Two pegs guide and carry a disposable tray as a user pushes it onto an upright deck plate. Design one; we need 600 a year. Distances run forward from the deck's front face, in mm.

- Deck: 5 thick, with a 4.1 hole. An M4 x 12 screw comes through from behind.
- Tray: a tab for each peg, 3 thick, but 2 round its hole. The right hole is round, 5.3 across; the left one is a slot, 5.3 high and 7.7 wide. Once home, the tabs' rear faces must rest at 58.
- Guidance: other couplings on the tray start to engage 12 before it is home. By then the peg must already hold the tray in line.
- Load: a hand may press with 40 N across the peg, anywhere along it.
- Space: up to 85 forward, and 12 across.
- Surroundings: wiped with 70% ethanol, and rubbed by plastic trays many times a day.

The peg has two jobs along one axis, a stop and a guide, so it is a turned part with a shoulder. It is 6061-T6, anodised against wear and wiping.

The body is 10 across and ends in a shoulder at 58, where the tab rests. In front is an 18 mm tip, 5 across, which leaves 0.15 all round in the tray's round hole. In the slot it leaves 0.15 above and below and 1.35 at each side, so both pegs set the tray's height and the right one alone sets it sideways. Its first 14 mm are cylindrical, so the tray is in line before the last 12 mm begin. The end tapers to 2, which makes the hole easy to find.

A 40 N push at the very end bends the tip's root with 40 x 18 / 12.3 = 59 MPa, far below the alloy's yield.

The foot is tapped M4 in a hole 11 deep, for the 7 mm of screw that comes through the deck. The same push pulls on that screw with 40 x 76 / 4.7 = 650 N, which M4 carries easily.

CAD program (FreeCAD, mm):

```python
"""The left peg, in its place in the instrument: the deck's front face is at y = -75, and forward is -Y."""

import FreeCAD as App
import Part
from FreeCAD import Vector

DECK_Y = -75
TRAY_Y = -108
RIM_H = 28
TABS = (-169, 107)
TAB_Z = 601
PEG_TIP = 18
PEG_TAP = 11


def peg(length, tip):
    """A post, tapped M4 at its foot."""
    foot = Part.makeCone(4.7, 5, 0.3)
    post = Part.makeCylinder(5, length - 0.3, Vector(0, 0, 0.3))
    pin = Part.makeCylinder(2.5, tip - 4, Vector(0, 0, length))
    nose = Part.makeCone(2.5, 1, 4, Vector(0, 0, length + tip - 4))
    tap = Part.makeCylinder(2, PEG_TAP)
    return foot.multiFuse([post, pin, nose]).cut(tap).removeSplitter()


result = peg(DECK_Y - TRAY_Y + RIM_H - 3, PEG_TIP)
result.Placement = App.Placement(Vector(TABS[0], DECK_Y, TAB_Z), App.Rotation(Vector(1, 0, 0), 90))
Part.show(result)
```
